- Outer face of a rack controller: shows the lettering, closes seven keys against dust and moves under the finger.
- Datum, mm: centre of the flat front plate, 209.7 × 132.5; x right, y up.
- Switch buttons ø3.5, flush with the plate in ø9 holes: START (3,−35.5), STOP (27,−35.5), DOWN (49,−35.5), ENTER (69,−35.5), RESET (29,−15.5), UP (49,−15.5), SELECT (69,−15.5). They travel 0.25 at 1.6 N. Keys must work at 1 to 5 N in under 1 mm.
- Lamps behind the face: 5 square at (−4,1), (−4,−10), (−4,−21), (25,1), (45,1); ø3 at (−3.5,−30.5), (33.5,−30.5).
- Display pane 93 × 28 at (35,28), glued behind; 81 × 16 must be visible.
- Slider lever 3.5 × 3, travel 4 sideways, at (71.3,3.4). Link socket ø12.2 at (−71,−35).
- Rack screws: 141 × 123.5, holes 3.5.
- Wiped with a damp cloth, 0 to 40 °C.
- 1,500 a year.

A finger has less than 1 mm to work a key, and the switch uses 0.25 mm of it. I emboss each key 0.45 mm high, so the film's underside starts that far above the button and the finger moves 0.70 mm. The film adds to the switch's 1.6 N, so the force is to be tested.

The material is 0.28 mm clear polyester, printed on the back, embossed in a tool and cut out with a steel-rule die. It bears repeated bending and a damp cloth. The keys have 45° flanks and at least 4 mm of flat film between them for adhesive.

START and STOP are 20 mm wide, the others 16 mm. Each of these two has a round lamp 6.5 mm beside its button; on a 16 mm key its ø3 spot of light would run into the flank. With ø3 holes for these lamps, only five of the seven keys would be closed against dust and a damp cloth. So the film stays whole over both, and the print on its back leaves a clear ø3 spot for each lamp.

The square lamp openings are 4.6 mm and cover the lamps' edges by 0.2 mm all round. The display opening, 87 x 22 mm, leaves a 3 mm border for gluing the pane. The film ends 0.5 mm inside the plate's edge, where a cloth can't catch it so easily.

CAD program (CadQuery, mm):

```python
"""Overlay, its glued back at z = 0 and its face towards +z; the brief's datum, the plate's centre, lies at x = 0, y = 67."""

import cadquery as cq

FOOT_H = 12
PLATE_W, PLATE_H, PLATE_T, FILM = 209.7, 132.5, 2.28, 0.28
CASE_H = 110
MIDDLE = FOOT_H + CASE_H / 2
RACK_HOLE, RACK_PITCH = 3.5, (141, 123.5)
DISPLAY_AT = (35, 95)
DISPLAY_WINDOW = (87, 22)
KEY, WIDE_KEY, KEY_RISE, KEY_R = 16, 20, 0.45, 1  # the keys are embossed in the film
KEYS = {"START": (3, 31.5, WIDE_KEY), "STOP": (27, 31.5, WIDE_KEY), "DOWN": (49, 31.5, KEY), "ENTER": (69, 31.5, KEY),
        "RESET": (29, 51.5, KEY), "UP": (49, 51.5, KEY), "SELECT": (69, 51.5, KEY)}
LAMP, DOT = 5, 3
LAMPS = {"POWER": (-4, 68), "TEMP": (-4, 57), "NORMAL": (-4, 46), "FAILURE": (25, 68), "REMOTE": (45, 68)}
DOTS = {"ACCEL": (-3.5, 36.5), "BRAKE": (33.5, 36.5)}  # clear spots in the print, DOT wide; the film has no holes here
SLIDER_AT = (71.3, 70.4)
SLIDER_SLOT = (8.4, 4)
LINK_AT, LINK_HOLE = (-71, 32), 13


def corners(at, pitch):
    return [(at[0] + i * pitch[0] / 2, at[1] + j * pitch[1] / 2) for i in (-1, 1) for j in (-1, 1)]


def rounded_rect(width, height, radius):
    return cq.Sketch().rect(width, height).vertices().fillet(radius)


def pillow(x, y, z, width):
    outline = rounded_rect(width, KEY, KEY_R + KEY_RISE)
    return cq.Workplane("XY", origin=(x, y, z)).placeSketch(outline).extrude(KEY_RISE, taper=45)


overlay = (
    cq.Workplane("XY")
    .pushPoints([(0, MIDDLE)])
    .rect(PLATE_W - 1, PLATE_H - 1)
    .extrude(FILM)
    .edges("|Z")
    .fillet(0.5)
)

for x, y, width in KEYS.values():
    overlay = overlay.union(pillow(x, y, FILM, width))
for x, y, width in KEYS.values():
    overlay = overlay.cut(pillow(x, y, 0, width))

result = (
    overlay
    .pushPoints(corners((0, MIDDLE), RACK_PITCH)).circle(RACK_HOLE / 2).cutBlind(PLATE_T)
    .pushPoints([LINK_AT]).circle(LINK_HOLE / 2).cutBlind(PLATE_T)
    .pushPoints([SLIDER_AT]).rect(*SLIDER_SLOT).cutBlind(PLATE_T)
    .pushPoints([DISPLAY_AT]).placeSketch(rounded_rect(*DISPLAY_WINDOW, 1)).cutBlind(PLATE_T)
    .pushPoints(list(LAMPS.values())).rect(LAMP - 0.4, LAMP - 0.4).cutBlind(PLATE_T)
)
```
